Two of these close the rear of a tracked carrier's drive bay, one at the top and one at the bottom, and the same piece must serve in both places. Each fits between two side tubes, 40 mm high, whose inner faces stand 540 mm apart. The upper one is also part of the seat for the customer's attachment and may take 1.5 kN at mid-length. A removable 3 mm end plate lies flat against the rear face and is held to each of these parts by two M6 screws, at mid-height and 130 mm either side of the middle. The plate comes off for service, outdoors. 120 are made a year.

The upper place sets the strength, the lower one simply gets the same piece. As a beam on two ends, the tube takes 1,500 × 540 / 4 = 203 N m. In 50 × 40 × 3 mm tube laid flat, that is about 35 MPa, so S235 will do. The 40 mm height runs flush with the side tubes and keeps the seat level.

A 3 mm wall is too thin for an M6 thread that is undone at every service, and a nut can't be reached inside a closed tube. I drill for blind rivet nuts: two 9 mm holes, 260 mm apart, through the rear wall only.

Each hole is countersunk to 11 mm so that the nut's head sinks flush. A raised head would hold the end plate off the tube.

Both ends are sawn square at 540 mm and welded to the side tubes. The rivet nuts go in after coating.

The part in build123d (millimetres):

```python
"""End tube. Joins the two side tubes at the rear of the drive bay, and carries the end plate. +Y is the rear, Z is up."""

from build123d import *

RIVET_HOLE = 9
RIVET_HEAD = 11
TUBE_W, TUBE_H, WALL, TUBE_R = 50, 40, 3, 4.5  # width, height, wall and corner radius; the side tubes are the same
AXLE_HOLE = 24.2
BAY_Y = 320
BAY_IN = BAY_Y - TUBE_W
END_SCREW_Y = 130


def tube_section(width, height, wall=WALL, radius=TUBE_R):
    """A welded steel hollow section across X."""
    with BuildSketch(Plane.YZ) as section:
        RectangleRounded(width, height, radius)
        RectangleRounded(width - 2 * wall, height - 2 * wall, radius - wall, mode=Mode.SUBTRACT)
    return section.sketch


def sawn_tube(width, height, length, axles=(), rivet_nuts=(), **section):
    """A tube along X about its middle, drilled from +Y: through both walls for axles, through one for rivet nuts."""
    with BuildPart() as tube:
        extrude(tube_section(width, height, **section), amount=length / 2, both=True)
        for x in axles:
            with Locations(Plane((x, width / 2, 0), z_dir=(0, 1, 0))):
                Hole(AXLE_HOLE / 2, width)
        for x in rivet_nuts:
            with Locations(Plane((x, width / 2, 0), z_dir=(0, 1, 0))):
                CounterSinkHole(RIVET_HOLE / 2, RIVET_HEAD / 2, 2 * WALL, 90)
    return tube.part


result = sawn_tube(TUBE_W, TUBE_H, 2 * BAY_IN, rivet_nuts=[-END_SCREW_Y, END_SCREW_Y])
```
